We need a sliding bolt that locks a prosthetic forearm to its elbow drive and, pulled back 3.5 mm by a knob, frees it. All distances are radii from the elbow axis, with the bolt locked.

The bolt slides in a pocket of the aluminium strap, 2.5 mm deep. From 16.5 to 27.5 the pocket is 5 mm wide; beyond that it is 7 mm wide, with a round end at 43.25. A flat cap covers it out to 25.5, 0.1 mm clear of the strap's face. Inward, the bolt enters a 5 mm notch in a steel hub. One flank of the notch reaches from 11 to 16.5, the other only to 14.2. The shaft's flat at 11 stops the bolt.

The knob stands at 36.5, on a 4.52 mm shank.

Worst load: 20 N m about the elbow, either way. Little play, please, since the hook is 400 mm out. Sweat and dust get in. 100 a year.

The short flank decides the material. It touches the bolt from 11.5 to 14.2 mm, so 20 N m gives 20 / 0.01285 = 1,560 N, acting 3.65 mm inside the strap's edge. On a section 4.95 wide and 2.5 thick that is 1,560 × 3.65 / 10.2, about 560 MPa. Tempered stainless 420 sheet carries it and resists sweat. The outline is cut from the sheet, and the two sliding sides are ground.

The body is 4.95 mm wide, for 0.05 mm of play in slot and notch, and runs out to 25.5 mm for a long guide. Its tip has 0.5 mm chamfers to find the notch. A 3.9 mm neck leads to a 6.5 mm eye at 36.5 mm. The eye's hole is reamed to 4.5 mm, so the knob is a press fit.

Drawn back 3.5 mm, the eye reaches 36.5 + 3.5 + 3.25 = 43.25 mm and stops on the pocket's round end.

CAD program (FreeCAD, mm):

```python
"""Latch bolt. Pushed in, it locks the forearm to the drive; drawn back, the forearm swings free from where the drive stands."""

import FreeCAD as App
import Part
from FreeCAD import Vector

SQUARE = 22
KEY_W = 4
KEY_T = 2.5
KNOB_AT = 36.5
KNOB_D = 6.5
BOLT_W = 5
BOLT_TO = 25.5
KNOB_SHANK = 4.5
stock = 0.0

x0 = SQUARE / 2
y = (BOLT_W - 0.05 + 2 * stock) / 2
c = 0.5 + stock
bolt = Part.Face(Part.makePolygon([
    Vector(x0 + c, -y, 0),
    Vector(BOLT_TO, -y, 0),
    Vector(BOLT_TO, y, 0),
    Vector(x0 + c, y, 0),
    Vector(x0, y - c, 0),
    Vector(x0, -y + c, 0),
    Vector(x0 + c, -y, 0),
])).extrude(Vector(0, 0, KEY_T))

key_w = KEY_W - 0.1
key = Part.makeBox(KNOB_AT - x0, key_w, KEY_T, Vector(x0, -key_w / 2, 0))

knob = Part.makeCylinder(KNOB_D / 2, KEY_T, Vector(KNOB_AT, 0, 0))
shank = Part.makeCylinder(KNOB_SHANK / 2, KEY_T, Vector(KNOB_AT, 0, 0))

result = bolt.multiFuse([key, knob]).cut(shank).removeSplitter()
Part.show(result)
```
